This spring keeps a washable filter panel pushed under a lip, so that vibration can't free it. The datum is the inner face of a sheet wall, 110 mm wide, that the spring is fixed to. The panel's flat edge, 14 mm high, lies 9 mm from that face. The spring should press with about 7 N there. By hand the panel is pushed 5 mm towards the wall to come free, with 7.5 mm as the end of travel, and the push must stay below 20 N throughout. It is worked every few months for years, in room air at 5 to 40 °C, and the panel is sometimes put back damp. 3,000 are needed a year.

Damp panels rule out plain spring steel, so the strip is 301 stainless, 0.4 mm thick and 12 mm wide, laser cut, rolled and folded. It has a flat root with two 2.6 mm rivet holes, and two arms that rise to the panel's edge and end in short flats, 103 mm from tip to tip when free and 108 mm at the end of travel. Two arms press evenly, so the panel doesn't skew.

Each arm is about 40 mm long and gives 0.58 N/mm. Starting from 7 N, the pair reaches 13 N after 5 mm and about 16 N at the end of travel.

The model shows the spring free. With straight arms and root bends of 12°, which just reach the panel, it would only touch it, with no force. For the 7 N, each arm must be bent back by 3.5 / 0.58 = 6 mm when the panel is in. Steeper root bends alone won't do. At 21° they lift the free arms by those 6 mm, but a straight arm bulges as it is pushed back, and the panel's flat edge then bears on it nearer the root: after 5 mm of push at 29 mm instead of 40, with some 22 N from the pair, and still more beyond that.

So the arms are rolled to a radius of 75 mm, hollow towards the panel, and the root bends are 6°. Such arms flatten towards the wall with the panel still on their ends, so the forces above hold. The short flats are folded back by 25° from the ends of the arms and are 3 mm long, so that they clear the wall at the end of travel; 5 mm flats would strike it.

The stress at the root is 6FL/(bt²): some 790 MPa where the panel comes free, and 960 MPa at the end of travel. That is about the yield of full-hard strip, so whether the spring takes a set has to be tested. The corners are rounded to 2 mm for the fingers.

The model, in OpenSCAD:

```openscad
// Leaf spring, drawn free; its hollow arms flatten as the panel presses them back.

$fn = 96;

LEAF_T = 0.4;
LEAF_W = 12;
LEAF_R = 2;
LEAF_ROOT = 11;  // half the length of the flat root
LEAF_RIVETS = [-6, 6];
LEAF_HOLE = 2.6;
ROOT_BEND = 6;
ARM_R = 75;  // the arms are rolled, hollow towards the panel
ARM_TURN = 30;
END_BEND = 25;  // back towards the wall
END_L = 3;
CORNER_R = 2;
BEND_STEPS = 8;
eps = 0.01;

function heading(a, b) = atan2(b.y - a.y, b.x - a.x);
function left(angle) = [-sin(angle), cos(angle)];
function ahead(angle) = [cos(angle), sin(angle)];

// Points of the bend at a corner, on the line that runs d to the left of the path.
function bend(before, corner, after, d, t, radius) =
    let (
        a = heading(before, corner),
        b = heading(corner, after),
        s = b > a ? radius + t : -radius,
        centre = corner + s * left((a + b) / 2) / cos((b - a) / 2)
    )
    [for (i = [0 : BEND_STEPS]) centre + (d - s) * left(a + (b - a) * i / BEND_STEPS)];

// One face of the sheet, d to the left of the path.
function face(points, d, t, radii) =
    let (n = len(points))
    [
        points[0] + d * left(heading(points[0], points[1])),
        for (i = [1 : n - 2])
            each bend(points[i - 1], points[i], points[i + 1], d, t, radii[i - 1]),
        points[n - 1] + d * left(heading(points[n - 2], points[n - 1]))
    ];

// Section of folded sheet, which lies to the left of the line through the points.
module folded(points, t, radii) {
    near = face(points, 0, t, radii);
    far = face(points, t, t, radii);
    polygon([each near, for (i = [len(far) - 1 : -1 : 0]) far[i]]);
}

// Outline of the leaf seen along y, with its rounded corners and rivet holes.
module outline() {
    difference() {
        offset(r = CORNER_R)
            square([2 * (tip.x - CORNER_R), LEAF_W - 2 * CORNER_R], center = true);
        for (x = LEAF_RIVETS)
            translate([x, 0])
                circle(d = LEAF_HOLE);
    }
}

// An arm's two legs meet in a corner that the roll rounds off; 0.5 leaves room for the bends at its ends.
leg = (ARM_R + LEAF_T) * tan(ARM_TURN / 2) + 0.5;
end_slope = ROOT_BEND + ARM_TURN - END_BEND;
root = [LEAF_ROOT, 0];
middle = root + leg * ahead(ROOT_BEND);
knee = middle + leg * ahead(ROOT_BEND + ARM_TURN);
tip = knee + END_L * ahead(end_slope);
half = [root, middle, knee, tip + LEAF_T * ahead(end_slope)];  // the outline trims the ends
points = [for (i = [3 : -1 : 0]) [-half[i].x, half[i].y], each half];
radii = [LEAF_R, ARM_R, LEAF_R, LEAF_R, ARM_R, LEAF_R];

intersection() {
    linear_extrude(LEAF_W + 2 * eps, center = true)
        folded(points, LEAF_T, radii);
    translate([0, tip.y + 1, 0])
        rotate([90, 0, 0])
            linear_extrude(tip.y + 2)
                outline();
}
```
